A robot's forearm is open on both sides, with a belt drive on the right and cables on the left. We want one cover that fits either side: 600 a year.

Use the wrist axis as datum, distances backward along the forearm. Each side face is 106 mm high. It ends in a half circle of 53 mm radius ahead of the axis, and at 259 mm behind it, with 37 mm corners. M3 threads lie 36 and 214 mm back, 45.5 mm above and below the middle. A gasket, squeezed to 0.8 mm, goes between.

Above the side face, a screw head on the axis turns 20 mm out on the right. On the left a cable clip stands 22 mm high at 203 mm back, near mid-height. People work beside the arm, so no edges or screw heads may stand out. Dust and damp cloths are normal.

Face and screws are symmetrical about the forearm's middle line, so one unhanded cover serves both sides and one pattern makes all 600.

It is a shallow dome, sand cast in A356 with a 3.5 mm wall and its rim faced flat for the gasket. The rim follows the side face. From there the skin curves in over 35 mm to a flat top 26 mm high, so no edge stands out.

The height comes from the cable clip. Inside, the dome has 22.5 mm, and with the gasket's 0.8 mm the clip keeps 1.3 mm. The turning screw head on the other side keeps 3.3 mm.

Each M3 screw passes a boss that widens from the rim up into the skin. Its head sits 4.2 mm above the rim in a 6 mm well, below the curved surface.

Facing and milling alone would leave sharp edges where a hand meets them: the outer edge of the faced rim, and the mouths of the four wells, whose outer lips come to about 40 degrees where they cut the sloping skin. So all have a 0.4 mm chamfer, which turns such a lip into two corners of about 110 degrees. At the rim it ends 0.1 mm short of the gasket, which lies 0.5 mm in.

The model, in CadQuery:

```python
"""Forearm cover, lying with its rim on z = 0 and its top toward +z.

The wrist axis is the z axis; backward along the forearm is -x, and heights on the side face lie along y."""

import math
import cadquery as cq

STOCK = 2  # left on a casting's machined faces
DRAFT = math.tan(math.radians(1.1))
COVER_WALL = 3.5
EDGE_BREAK = 0.4  # the chamfer on cut edges that a hand meets
CLEAR = 3.4
SEAM = 56  # under the cover
FOREARM_HALF = 54
FOREARM_BACK = -260
FOREARM_BACK_R = 38
FOREARM_COVER_SCREWS = [(x, z) for x in (-36, -214) for z in (-45.5, 45.5)]
FOREARM_COVER = (26, 35, 2.2)
COVER_SEAT = 4.2  # under a screw's head
SUNK = 6
HIGH = 24


def forearm_outline(inset, z):
    half, back, r = FOREARM_HALF - inset, FOREARM_BACK + inset, FOREARM_BACK_R - inset
    return (
        cq.Workplane("XY", origin=(0, 0, z))
        .moveTo(0, half)
        .lineTo(back + r, half)
        .tangentArcPoint((back, half - r), relative=False)
        .lineTo(back, r - half)
        .tangentArcPoint((back + r, -half), relative=False)
        .lineTo(0, -half)
        .threePointArc((half, 0), (0, half))
        .close()
        .val()
    )


def dome(depth, reach, fullness, wall=0):
    """A cover's skin on z = 0, or with wall the room under it; it starts below the rim, in the stock."""
    turns = [math.radians(a) for a in (12, 26, 41, 56, 69, 78)]
    curve = [(1 - math.cos(t) ** (2 / fullness), math.sin(t) ** (2 / fullness)) for t in turns]
    levels = [(0, -2 * STOCK), (0, 0)] + [
        (e / curve[-1][0] * (reach - wall), h / curve[-1][1] * (depth - wall)) for e, h in curve
    ]
    sections = [forearm_outline(wall + e + 2 * DRAFT * z + SEAM * DRAFT, z) for e, z in levels]
    return cq.Workplane(obj=cq.Solid.makeLoft(sections))


# The core leaves a boss for each screw
core = dome(*FOREARM_COVER, COVER_WALL)
for x, y in FOREARM_COVER_SCREWS:
    core = core.cut(
        cq.Workplane(
            obj=cq.Solid.makeCone(
                SUNK / 2 + 2.4, SUNK / 2 + 3.6, HIGH + 2 * STOCK, cq.Vector(x, y, -2 * STOCK)
            )
        )
    )

counterbores = (
    cq.Workplane("XY", origin=(0, 0, COVER_SEAT))
    .pushPoints(FOREARM_COVER_SCREWS)
    .circle(SUNK / 2)
    .extrude(HIGH - COVER_SEAT)
)
screws = (
    cq.Workplane("XY")
    .pushPoints(FOREARM_COVER_SCREWS)
    .circle(CLEAR / 2)
    .extrude(COVER_SEAT + 0.6)
)

# Its sides lean out at 45 degrees; what lies outside them is the rim's chamfer
flare = cq.Workplane(
    obj=cq.Solid.makeLoft(
        [forearm_outline(SEAM * DRAFT + EDGE_BREAK - z, z) for z in (-1, FOREARM_COVER[0] + 1)],
        True,
    )
)

under = cq.Workplane("XY", origin=(0, 0, -10)).box(1400, 1400, 10, centered=(True, True, False))
cover = dome(*FOREARM_COVER).cut(under).cut(counterbores).cut(screws)
# The wells' mouths are the only curved edges of the holes that aren't circles
cover = cover.faces("%CYLINDER").edges("%BSPLINE").chamfer(EDGE_BREAK)

result = cover.intersect(flare).cut(core)
```
